We need the knob for a toy's on/off switch, 100,000 a year. A child of three works it with a fingertip and will also try to pull it out.

Measure from the switch's face, outward:
- The switch lever is 4 mm long in the direction of travel, 3 mm wide and 4 mm high. It travels 4 mm.
- The toy's wall lies from 5.5 to 6.7 mm. Its slot is 9 mm along the travel and 4 mm wide, centred on the travel.
- Behind the wall there is a room 11 mm along the travel and 5.6 mm wide.
- The outer skin round the recess is about 10 mm out. The knob should stand clearly above it.

The switch goes in from inside the toy, with the knob already on it. Indoor use.

The knob has to follow a 4 × 3 mm lever and must not come out through the slot. I mould it in red ABS as one piece.

A pocket 3.92 × 2.92 mm presses onto the lever with 0.08 mm of interference. It is 3.8 mm deep, so the base stands 0.2 mm clear of the switch's face.

The press fit alone would not stop a child. The base is therefore a flange 6.2 × 5.1 mm, wider than the 4 mm slot. After draft it still overlaps the wall by nearly 0.5 mm on each side. It ends 0.3 mm behind the wall, so it does not rub.

The stem is 4 × 3.5 mm. With 4 mm of travel it sweeps 8 mm of the 9 mm slot. It ends 13.7 mm from the switch's face, nearly 4 mm above the skin. The mould parts on the flange, and both steps taper away from there.

The part in CadQuery (millimetres):

```python
"""Slider. The red knob, pressed on the switch's lever; its flange is caught behind the slot in the toy's wall.
X runs along the travel, and Z outward from the knob's base, which stands 0.2 mm from the switch's face."""

import cadquery as cq

DRAFT = 1.0
TIGHT = 0.08
SWITCH_LEVER = (4, 3, 4)

long, wide, high = SWITCH_LEVER

flange = cq.Workplane("XY").rect(6.2, 5.1).extrude(high + 1, taper=DRAFT)
knob = (
    cq.Workplane("XY", origin=(0, 0, high))
    .placeSketch(cq.Sketch().rect(4, 3.5).vertices().fillet(0.5))
    .extrude(9.5, taper=DRAFT)
)
socket = cq.Workplane("XY").rect(long - TIGHT, wide - TIGHT).extrude(high - 0.2)

result = flange.union(knob).cut(socket)
```
